The rotor core of a small servo motor is 38 mm long and built from 0.5 mm layers: 75 of this part and one end layer. It is pressed on a shaft seat of 24.04 mm and carries ten magnets, evenly spaced, each 10 mm wide with its flat underside 16.5 mm from the shaft axis and its lower edges bevelled by 0.3 mm. A sleeve of 39.6 mm bore surrounds the magnets. The layers must carry the magnets' flux, place the magnets at the right angles while their bond sets, and reach the shaft as one solid stack. Peak torque is 7.1 Nm for the whole core, about 0.09 Nm a layer, at up to 4500 rpm. Production needs 4.5 million a year.

Millions of identical flat layers call for a progressive die, and 0.5 mm M400-50A electrical steel carries the flux. The bore is 24 mm, so the 24.04 mm seat grips every layer and no key is needed for 0.09 Nm each.

Outside, ten flats lie 16.5 mm from the axis. Between them I leave nibs that reach a radius of 18 mm, about 0.7 mm above the flats. The space between two nibs is 10.1 mm, so a 10 mm magnet drops in with 0.05 mm a side and cannot slide round while the adhesive cures. Corners are rounded by 0.25 mm, which the magnet's bevel clears.

To leave the die as a pack, each layer has five half-sheared pegs, 1.2 mm across and 0.25 mm high, that enter pits in the next. They sit at a radius of 14.4 mm behind every second magnet's middle, where the flux divides to both sides and little crosses them.

The model, in CadQuery:

```python
"""Rotor lamination."""

import math
import cadquery as cq

BEARING_PRESS = 0.01
CORE_SEAT_D = 24
LAMINATION_T = 0.5
INTERLOCK_D, INTERLOCK_H = 1.2, 0.25  # half-sheared pegs, by which the die stacks the sheets into packs
POLES, CORE_FLAT, NIB_R = 10, 16.5, 18
ROTOR_INTERLOCK_R = 14.4
MAGNET_W = 10
MAGNET_PLAY = 0.1


def polar(radius, degrees):
    return radius * math.cos(math.radians(degrees)), radius * math.sin(math.radians(degrees))


ROTOR_INTERLOCKS = [polar(ROTOR_INTERLOCK_R, k * 720 / POLES) for k in range(POLES // 2)]


def rotor_sheet():
    magnets = (
        cq.Workplane("XY")
        .polarArray(CORE_FLAT + NIB_R / 2, 0, 360, POLES)
        .rect(NIB_R, MAGNET_W + MAGNET_PLAY)
        .extrude(LAMINATION_T)
    )
    seat = cq.Workplane("XY").circle(CORE_SEAT_D / 2).extrude(LAMINATION_T)
    return (
        cq.Workplane("XY")
        .circle(NIB_R)
        .extrude(LAMINATION_T)
        .cut(magnets)
        .edges("|Z")
        .fillet(LAMINATION_T / 2)
        .cut(seat)
    )


sheet = rotor_sheet()
places = ROTOR_INTERLOCKS

pockets = cq.Workplane("XY").pushPoints(places).circle(INTERLOCK_D / 2).extrude(INTERLOCK_H)
pegs = (
    cq.Workplane("XY", origin=(0, 0, LAMINATION_T))
    .pushPoints(places)
    .circle(INTERLOCK_D / 2 + BEARING_PRESS)
    .extrude(INTERLOCK_H)
)
lamination = sheet.cut(pockets).union(pegs)

result = lamination
```
